Design the middle section of a three-piece motor housing for a landing gear actuator. Zero is its joint face with the front piece; plus is toward the rear.

- Gearmotor: 10 mm across, from −2.4 to 21.2. Its front has a 3.5 mm boss 0.6 high, a 2.5 mm shaft, and M1.4 holes 3.6 mm either side of the axis. It must not turn; stall torque is 151 N mm.
- Screws: M1.4 × 2, heads 2 mm across and 0.5 high.
- A 10 mm disc spring presses rearward on its rim at −3.6, with up to 650 N. No screw head may touch it.
- Front piece: M12 × 0.5 female thread, open from 0 to −6.
- Rear piece: the same thread, its joint face at 16.8, open to 23.2; the last 2 mm belong to the wiring.
- Both pieces are 14 mm across; don't exceed that.
- The motor must be replaceable.

We'll build 1,000 a year.

The spring's thrust must reach the housing without loading the gearmotor. So a wall 1.2 mm thick stands between them, part of the sleeve itself. The spring presses on it near the edge, where it is stiffest.

The gearhead is screwed to the same wall from the front. Two screws 7.2 mm apart hold the stall torque with 151 / 7.2 = 21 N each. Their heads sink 0.55 mm, below the spring, and 0.65 mm of wall stays under them. A 3.6 mm hole passes boss and shaft.

Outside, the sleeve is 14 mm between its joint faces, with an M12 × 0.5 thread at each end. The weakest place is the 11.3 mm relief beside each thread, round the 10.1 mm bore. Its area is 20 mm², so 650 N gives 32 MPa, and 6061 is ample.

It is turned from both ends; then the screw holes are milled.

CAD program (build123d, mm):

```python
"""Motor sleeve. Zero is the joint face with the front piece (the nose). The gearhead is screwed to the bulkhead, which also takes the disc spring's thrust."""

from build123d import *

LEAD_IN = 0.3
HOUSING_D = 14
SLEEVE_LENGTH = 16.8
NOSE_LENGTH = 14.8
SEAM = 0.1
NOSE_FLOOR = 1
HOUSING_BORE = 10.1  # guides the disc spring, the thrust bearing that presses on it, and the gearmotor
LIP = 0.2  # lead-in of that bore
JOINT_D = 12
JOINT_RELIEF = 1
JOINT_NECK = 11.3
NOSE_JOINT = 5.8
CAP_JOINT = 4.4
BULKHEAD, BULKHEAD_HOLE = 1.2, 3.6
THRUST_W = 4
DISC_FITTED = 0.7  # 100 N of preload
COLLAR_T = 0.8
FACE_PCD = 7.2
FACE_SCREW_HOLE, FACE_SINK_D, FACE_SINK_DEPTH = 1.5, 2.2, 0.55  # the heads lie under the disc spring
COLLAR_Z = NOSE_FLOOR + DISC_FITTED + THRUST_W
THRUST_Z = COLLAR_Z + COLLAR_T
BULKHEAD_Z = THRUST_Z + THRUST_W + DISC_FITTED
GEARHEAD_Z = BULKHEAD_Z + BULKHEAD
FACE_SCREWS = [(side * FACE_PCD / 2, 0) for side in (-1, 1)]
ON_BASE = (Align.CENTER, Align.CENTER, Align.MIN)
HANGING = (Align.CENTER, Align.CENTER, Align.MAX)


def shallow_seat(d, depth, edge):
    """A flat-bottomed seat with a lead-in, cut into the part at the current places."""
    Cylinder(d / 2, depth, align=HANGING, mode=Mode.SUBTRACT)
    Cone(d / 2, d / 2 + edge, edge, align=HANGING, mode=Mode.SUBTRACT)


foot, top = -NOSE_JOINT, SLEEVE_LENGTH + CAP_JOINT
with BuildPart() as sleeve:
    Cylinder(HOUSING_D / 2, SLEEVE_LENGTH, align=ON_BASE)
    chamfer(sleeve.edges().filter_by(GeomType.CIRCLE), SEAM)
    for seam, length in ((Plane.YX, NOSE_JOINT), (Plane.XY.offset(SLEEVE_LENGTH), CAP_JOINT)):
        with Locations(seam):
            Cylinder(JOINT_NECK / 2, JOINT_RELIEF, align=ON_BASE)
            with Locations((0, 0, JOINT_RELIEF)):
                Cylinder(JOINT_D / 2, length - JOINT_RELIEF, align=ON_BASE)
    chamfer(sleeve.edges().group_by(Axis.Z)[0] + sleeve.edges().group_by(Axis.Z)[-1], LEAD_IN)
    with Locations((0, 0, top)):
        CounterSinkHole(HOUSING_BORE / 2, HOUSING_BORE / 2 + LIP, top + NOSE_LENGTH - GEARHEAD_Z, 90)
        Hole(BULKHEAD_HOLE / 2)
    with Locations(Plane.YX.offset(-foot)):
        shallow_seat(HOUSING_BORE, BULKHEAD_Z - NOSE_LENGTH - foot, LIP)
    with Locations(*[Location((*at, BULKHEAD_Z - NOSE_LENGTH), (180, 0, 0)) for at in FACE_SCREWS]):
        CounterBoreHole(FACE_SCREW_HOLE / 2, FACE_SINK_D / 2, FACE_SINK_DEPTH, BULKHEAD)

result = sleeve.part
```
